The rear end of a lopper's handle needs closing, so that the palm doesn't meet a sawn tube and dirt stays out. The aluminium tube is an oval of two half rounds joined by 8 mm flats, 31 × 23 mm outside with a 1.2 mm wall, and it stands 10 mm out of a foam grip of the same form, 43 × 35 mm. Hands may pull on this end with 500 N, the tool stands in sun and rain, and 100,000 are needed a year.

The cap carries on the grip's 43 × 35 mm oval and closes it with a dome 24 mm long, so there is no edge for the palm. ASA stands sun and rain, and it can be glued to the tube.

The socket is 10 mm deep, which uses all the tube that stands out, with 0.1 mm a side for glue at its foot and a little more at the mouth from the draft. The bond covers 88 × 10 = 880 mm², so if the cap alone took the 500 N, the glue would see 0.6 MPa. At the bottom of the socket the tube's end meets a step, which sets the depth.

Solid plastic between socket and outer skin would sink as it cools. A groove 6 mm deep around the socket thins the rim, and the dome is hollow down to 3 mm at its tip. Every hollow opens toward the tube, so a two-plate mould without slides makes it.

CAD program (FreeCAD, mm):

```python
"""End cap."""

import FreeCAD as App
import Part
from FreeCAD import Vector
from math import radians, tan

FLAT = 8
DRAFT = 1
FIT = 0.1
OUTER_R = 11.5
GRIP_R = 17.5
OUTER_WALL = 1.2
OUTER_BORE = OUTER_R - OUTER_WALL
GRIP_BORE = OUTER_R + FIT
CAP_L = 24
CAP_SOCKET = 10


def point(x, z):
    """A point of the outline, which stands where the flat meets the round end."""
    return Vector(x, -FLAT / 2, z)


def bezier(points):
    """A Bezier edge through the outline's plane."""
    curve = Part.BezierCurve()
    curve.setPoles([point(x, z) for x, z in points])
    return curve.toShape()


# a moulded bore with the least draft, which narrows to GRIP_BORE
mouth_r = GRIP_BORE + CAP_SOCKET * tan(radians(DRAFT / 2))

# dome, room, socket and groove in one outline
dome = bezier([(0, GRIP_R), (11, GRIP_R - 0.5), (CAP_L, 10), (CAP_L, 0)])
axis = Part.makeLine(point(CAP_L, 0), point(CAP_L - 3, 0))
room = bezier([(CAP_L - 3, 0), (CAP_L - 3, 9), (CAP_SOCKET, OUTER_BORE)])
rim = Part.makePolygon([
    point(CAP_SOCKET, OUTER_BORE),
    point(CAP_SOCKET, GRIP_BORE),
    point(0, mouth_r),
    point(0, OUTER_R + 1.4),
    point(6, OUTER_R + 1.6),
    point(6, GRIP_R - 3.3),
    point(0, GRIP_R - 2),
    point(0, GRIP_R),
])
section = Part.Face(Part.Wire([dome, axis, room] + rim.Edges))

# one flat side and one round end, then the same again half a turn on
middle = section.extrude(Vector(0, FLAT, 0))
end = section.revolve(point(0, 0), Vector(1, 0, 0), 180)
half = middle.fuse(end)
cap = half.fuse(half.rotated(Vector(0, 0, 0), Vector(1, 0, 0), 180)).removeSplitter()

# round the bottom of the groove
groove_edges = [
    edge for edge in cap.Edges
    if all(abs(vertex.X - 6) < 1e-5 for vertex in edge.Vertexes)
]
cap = cap.makeFillet(0.5, groove_edges)

result = cap
Part.show(result)
```
